Bonded magnets on a servo rotor need a second hold at their outer ends, in case the adhesive fails. One piece goes on each end of the rotor, 12,000 a year.

Take the core's end face as datum. The core is 67 mm across with a 35 mm bore; a 38 mm shaft collar touches it at one end. Eight magnets of 26 g, 37 mm long, start 1 mm in from the face. Their crowns make a 75.9 mm circle. The stator's bore is 78 mm, and at least 0.5 mm must stay clear all round. Rotor balance is corrected by drilling the core's end face, after this piece is bonded on.

Speed reaches 3000 rpm and temperature 120 °C. The piece lies in the magnets' field and must not short it.

Only a thin skin fits between magnets and stator, and it must be non-magnetic, so I draw a cup from 304 stainless sheet. One stroke forms it, then it is trimmed and pierced.

The inside is 76 mm, which leaves 0.05 mm for adhesive over the crowns. With a 0.4 mm wall the outside is 76.8 mm, and 0.6 mm stays free to the stator.

At 3000 rpm each magnet pulls about 91 N. That pull acts at the magnet's middle, 18.5 mm from its outer end. A cup only 14 mm deep has 13 mm of wall over the magnet and stops 5.5 mm short of there. A magnet that lets go then tips over the cup's lip, loads it with 91 × 18.5 / 13 = 130 N, and swings its inner end toward the stator.

So I make the cup 30 mm deep. One stroke can still draw it, from a blank of about 125 mm, 1.6 times the cup's width. Its wall reaches 10.5 mm past the magnets' middle, so a loose magnet can't tip over the lip, and if all eight let go it sees a mean hoop stress of 8 × 91 / (2π × 29 × 0.4) = 10 MPa, far below yield. The adhesive remains the main hold.

The floor locates the cup on the core's end. Its 50 mm hole leaves a 6 mm band of bare core outside the shaft collar for balance drilling.

The model, in FreeCAD:

```python
"""Magnet sleeve. A drawn cup; z = 0 lies on the core's end."""

import FreeCAD as App
import Part
from FreeCAD import Vector

GLUE_LINE = 0.05
CORE_D = 67
MAGNET_T = 4.4
SLEEVE_T, SLEEVE_L, SLEEVE_CORNER, SLEEVE_HOLE = 0.4, 30, 1, 50  # it reaches past the magnets' middle, so that a loose one can't tip out
SLEEVE_R = CORE_D / 2 + MAGNET_T + 2 * GLUE_LINE


def rounded_cylinder(radius, bottom, top, corner):
    """A cylinder on the z axis with its bottom edge rounded."""
    cylinder = Part.makeCylinder(radius, top - bottom, Vector(0, 0, bottom))
    edges = [e for e in cylinder.Edges if abs(e.CenterOfMass.z - bottom) < 1e-5]
    return cylinder.makeFillet(corner, edges)


sleeve = rounded_cylinder(SLEEVE_R + SLEEVE_T, -SLEEVE_T, SLEEVE_L, SLEEVE_CORNER + SLEEVE_T)
sleeve = sleeve.cut(rounded_cylinder(SLEEVE_R, 0, SLEEVE_L, SLEEVE_CORNER))
sleeve = sleeve.cut(Part.makeCylinder(SLEEVE_HOLE / 2, 3 * SLEEVE_T, Vector(0, 0, -2 * SLEEVE_T)))

result = sleeve
Part.show(result)
```
